We need the lower cover of a drone's left front folding arm. It closes the arm, steadies the motor and holds a lamp lens. Datum: pivot axis; x to the rotor at 84.5 mm, z up, z = 0 the joint with the upper shell.

- Pivot: post 3.8 across, body shelf at z = -3.8, stop beside the neck at y = -5.3. A rubber ring, bore 5, cord 1.5, lies on the shelf; squeeze it by about a quarter.
- Upper shell: bosses 3.1 across reach z = -0.55 at x = 27 and 43; a third, at x = 96.7, ends at z = 1.2 and clamps the 1.2 mm flange of the motor's seat onto the cover at z = 0. All take 1.4 mm screws from below.
- Motor: its sleeve is 11.8 across, x = 62 to 73. The motor's rear rim, at x = 52.1, must not back out. It needs air.
- Gear wheel: radius 9.2 about the rotor, down to z = -3.2. Its hub and its shaft's head, within radius 2.0, go down to z = -5.3.
- Lens, from below: 12 x 7.6, flange 13.8 x 9.4 x 1, top of flange at z = -7.7.

Stay above z = -10. 100,000 a year.

Everything here opens up or down, so a two-plate mould in ABS does it, with 1.1 mm walls.

At the pivot the cover is 3.6 mm deep, which leaves 0.2 mm over the shelf. A pocket 8.3 mm across leaves the ring 1.15 mm of height, so its 1.5 mm cord is squeezed by 23%. The neck is 10.6 mm wide and its side meets the body's stop.

Cups 3.35 mm across take the two bosses of the upper shell and locate the halves. The screw heads are sunk to z = -1.8.

One rib cradles the motor's sleeve. Another stands 0.15 mm behind the motor's rim and keeps it in. Three slots of 9 x 1.1 mm let the cooling air out.

The pod is 8.5 mm deep and hides most of the lens's flange. Its floor has an opening for the lens, with a 1.3 mm shoulder above the flange, so a push from below bears on the shoulder and not on glue.

The model, in FreeCAD:

```python
"""Front cover left."""

import math

import FreeCAD as App
import Part
from FreeCAD import Vector

DRAFT = math.tan(math.radians(1.5))
RIB_DRAFT = math.tan(math.radians(0.7))
PASSAGE = 1.6  # for thread-forming screws of 1.4
HEAD_ROOM = 3.1
NEST = 0.25  # play of a boss in the cup that locates it
ARM_WALL = 1.1
EYE_R, POST_D, SHOULDER_D = 6, 4, 6
NECK_HALF, NECK_DEPTH = 5.3, 3.6
SHELF_PLAY = 0.2
RING_BORE, RING_CORD, RING_GAP = 5, 1.5, 1.15  # friction ring and the gap that squeezes it
# rows: x, both sides, depth, corner radius, rake
ARM = dict(length=84.5, neck=18, screws=(27, 43),
           rows=[(13.5, -7.1, 6, 6.2, 2.8, 8), (21, -7.3, 6.3, 6.5, 3, 0), (25.5, -7.4, 7.7, 6.5, 3.1, 0), (36, -7.4, 7.7, 6.5, 3.2, 0)])
# x from the rotor, half width, depth, corner radius, rake
POD = [(-34, 7.4, 6.5, 3.2, 0), (-22, 7.7, 7.2, 3.5, 0), (-12, 9, 7.9, 4, 0), (-6, 10.4, 8.4, 4.3, 0), (0, 11.2, 8.5, 4.5, 0),
       (5, 10.5, 8.4, 4.4, 0), (9, 7.9, 7.9, 3.7, -1), (12, 5.7, 7.2, 2.8, -3), (15.8, 4.2, 6.2, 2, -6)]
POD_SCREW_X, ARM_SCREW_Z = 12.2, -1.8
LENS_L, LENS_W = 12, 7.6
LENS_SEAT_Z = -7.7
LENS_RIM = 0.9
MOTOR_L = 20
MOTOR_X = -12.4
SLEEVE_D, SLEEVE_L = 11.8, 10


def outline(corners, inset=0.0):
    """A closed wire through corners (x, y) or (x, y, radius), anticlockwise, moved in by inset."""
    spots, runs = [Vector(c[0], c[1], 0) for c in corners], []
    for k, corner in enumerate(corners):
        a = (spots[k] - spots[k - 1]).normalize()
        b = (spots[(k + 1) % len(spots)] - spots[k]).normalize()
        turn = a.getAngle(b)
        tip = spots[k] + Vector(-a.y - b.y, a.x + b.x, 0) * (inset / (1 + a.dot(b)))
        if len(corner) < 3:
            runs.append([tip])
            continue
        radius = max(corner[2] - inset, 0.2)
        leg = radius * math.tan(turn / 2)
        middle = tip + (b - a).normalize() * (radius * (1 / math.cos(turn / 2) - 1))
        runs.append([tip - a * leg, middle, tip + b * leg])
    edges = []
    for run, following in zip(runs, runs[1:] + runs[:1]):
        if len(run) == 3:
            edges.append(Part.Arc(*run).toShape())
        edges.append(Part.LineSegment(run[-1], following[0]).toShape())
    return Part.Wire(edges)


def oblong(x0, x1, y0, y1, *radius):
    return [(x0, y0, *radius), (x1, y0, *radius), (x1, y1, *radius), (x0, y1, *radius)]


def stack(corners, *levels):
    """A solid through levels (z, inset) of one outline."""
    return Part.makeLoft([outline(corners, inset).translated(Vector(0, 0, z)) for z, inset in levels], True, True)


def rib(corners, tip, root, draft=RIB_DRAFT):
    """A drafted prism that has the outline at the height tip and grows toward the height root."""
    return stack(corners, *sorted([(tip, 0), (root, -draft * abs(root - tip))]))


def peg(x, y, d, tip, root, draft=RIB_DRAFT):
    """A drafted boss, or a core pin, d across at the height tip."""
    height, foot, way = abs(root - tip), Vector(x, y, tip), Vector(0, 0, math.copysign(1, root - tip))
    if draft:
        return Part.makeCone(d / 2, d / 2 + draft * height, height, foot, way)
    return Part.makeCylinder(d / 2, height, foot, way)


def slot(x, y, z, length, width, depth):
    """A slot along x, centred on x and y, that goes down from z."""
    r, half = width / 2, (length - width) / 2
    a, b = Vector(x - half, y - r, z), Vector(x + half, y - r, z)
    c, d = Vector(x + half, y + r, z), Vector(x - half, y + r, z)
    wire = Part.Wire([
        Part.LineSegment(a, b).toShape(),
        Part.Arc(b, Vector(x + half + r, y, z), c).toShape(),
        Part.LineSegment(c, d).toShape(),
        Part.Arc(d, Vector(x - half - r, y, z), a).toShape(),
    ])
    return Part.Face(wire).extrude(Vector(0, 0, -depth))


def eased(rows, count):
    """Rows at even steps, on curves that pass through the given ones and never overshoot them."""
    steps = [math.hypot(b[0] - a[0], max(abs(b[1] - a[1]), abs(b[2] - a[2]))) for a, b in zip(rows, rows[1:])]
    rates = [[(v - u) / h for u, v in zip(a, b)] for a, b, h in zip(rows, rows[1:], steps)]
    slopes = [rates[0], *([2 * p * q / (p + q) if p * q > 0 else 0 for p, q in zip(a, b)] for a, b in zip(rates, rates[1:])), rates[-1]]
    starts, out = [0], []
    for h in steps:
        starts.append(starts[-1] + h)
    for i in range(count):
        run = starts[-1] * i / (count - 1)
        k = min(sum(s <= run for s in starts), len(steps)) - 1
        t, h = (run - starts[k]) / steps[k], steps[k]
        out.append([(1 + 2 * t) * (1 - t) ** 2 * a + t * (1 - t) ** 2 * h * p + t * t * (3 - 2 * t) * b + t * t * (t - 1) * h * q
                    for a, b, p, q in zip(rows[k], rows[k + 1], slopes[k], slopes[k + 1])])
    return out


def flat_based(solid):
    """The solid with a true plane as its face at z = 0."""
    base = [f for f in solid.Faces if f.BoundBox.ZMax < 0.1][0]
    sides = [f for f in solid.Faces if f.BoundBox.ZMax >= 0.1]
    flat = Part.Face(base.OuterWire)
    if flat.normalAt(0, 0).z > 0:
        flat.reverse()
    return Part.Solid(Part.Shell([*sides, flat]))


def arm_body(wall=0.0):
    """The lower half of an arm: eye, neck, beam and pod."""
    rows = eased([*ARM["rows"], *((ARM["length"] + x, -half, half, *rest) for x, half, *rest in POD)], 28)
    upright = App.Rotation(Vector(1, 1, 1), 120)  # x to y, y to z
    sections = []
    for k, (x, y0, y1, depth, radius, rake) in enumerate(rows):
        before, after = rows[max(k - 1, 0)], rows[min(k + 1, len(rows) - 1)]
        steep = math.hypot(1, (after[2] - before[2]) / (after[0] - before[0]))
        shift = wall * 1.1 * (max(1 - k / 4, 0) - max(1 - (len(rows) - 1 - k) / 4, 0))
        y0, y1 = y0 + wall * steep, y1 - wall * steep
        high, lean = (depth - wall) / math.cos(math.radians(rake)), 0.06 * steep
        section = outline([(y0 - lean * wall, -wall), (y1 + lean * wall, -wall),
                           (y1 - lean * high, high, radius - wall), (y0 + lean * high, high, radius - wall)])
        section.Placement = App.Placement(Vector(x + shift, 0, 0), App.Rotation(Vector(0, 1, 0), rake) * upright)
        sections.append(section)
    beam = Part.makeLoft(sections, True, False, False, 8)
    if wall == 0:
        beam = flat_based(beam)
    high = NECK_DEPTH - wall
    neck = stack(oblong(0, ARM["neck"], -NECK_HALF, NECK_HALF),
                 (-wall, wall * (1 - DRAFT)), (high - 0.6 + wall / 4, wall + high * DRAFT), (high, wall * 0.75 + 0.7))
    eye = peg(0, 0, 2 * (EYE_R - wall - high * DRAFT), high, -wall, DRAFT)
    body = beam.fuse(neck).fuse(eye).removeSplitter()
    return body.mirror(Vector(0, 0, 0), Vector(0, 0, 1))


def arm_screws():
    """The x of each screw of the arm."""
    return [*ARM["screws"], ARM["length"] + POD_SCREW_X]


def arm_wells():
    """Pockets in the underside of an arm's cover: for the screw heads, the friction ring and the flange of the lens."""
    ring = peg(0, 0, RING_BORE + 2 * RING_CORD + 0.3, RING_GAP - NECK_DEPTH - SHELF_PLAY, -12)
    flange = rib(lens_outline(LENS_RIM + 0.1), LENS_SEAT_Z, -12).translated(Vector(ARM["length"], 0, 0))
    return [ring, flange, *(peg(x, 0, HEAD_ROOM, ARM_SCREW_Z, -12) for x in arm_screws())]


def lens_outline(more=0.0):
    return oblong(-LENS_L / 2 - more, LENS_L / 2 + more, -LENS_W / 2 - more, LENS_W / 2 + more, 2.2 + more)


def arm_cover():
    rotor, sleeve = ARM["length"], ARM["length"] + MOTOR_X - SLEEVE_L / 2
    shoulder = peg(0, 0, SHOULDER_D - 0.1, 0, -10)
    shelf = peg(0, 0, 2 * EYE_R, RING_GAP - NECK_DEPTH - SHELF_PLAY + 1, -10)
    bosses = [peg(x, 0, 4.9, 0, -10) for x in arm_screws()]
    saddle = rib(oblong(sleeve - 0.5, sleeve + 0.5, -2.5, 2.5), -4, -10)  # saddle under the motor's sleeve
    saddle = saddle.cut(Part.makeCylinder(SLEEVE_D / 2, 12, Vector(sleeve - 6, 0, 0), Vector(1, 0, 0)))
    rear_rim = rotor + MOTOR_X - MOTOR_L
    stop = rib(oblong(rear_rim - 1.3, rear_rim - 0.15, -2, 2), -2.8, -10)  # keeps the motor from backing out of its seat
    lens_seat = rib(lens_outline(LENS_RIM + 1.1), LENS_SEAT_Z + 1.3, -10).translated(Vector(rotor, 0, 0))
    inside = shoulder.multiFuse([shelf, *bosses, saddle, stop, lens_seat])
    inside = inside.common(arm_body(ARM_WALL / 2))

    cover = arm_body().cut(arm_body(ARM_WALL))
    cover = cover.fuse(inside).removeSplitter()
    cuts = [*arm_wells(), peg(0, 0, POST_D + 0.02, -5, 1)]
    cuts += [peg(x, 0, 3.1 + NEST, -0.55, 1) for x in ARM["screws"]]  # the arm's bosses nest here
    cuts += [peg(x, 0, PASSAGE, -5, 1, 0) for x in arm_screws()]
    cuts.append(stack(lens_outline(0.06), (-10, 0), (-5, 0)).translated(Vector(rotor, 0, 0)))
    cuts += [slot(rear_rim + 6, y, -4.6, 9, 1.1, 4) for y in (-2.3, 0, 2.3)]  # the air that cools the motor leaves here
    for tool in cuts:
        cover = cover.cut(tool)
    return cover.removeSplitter()


result = arm_cover()
Part.show(result)
```
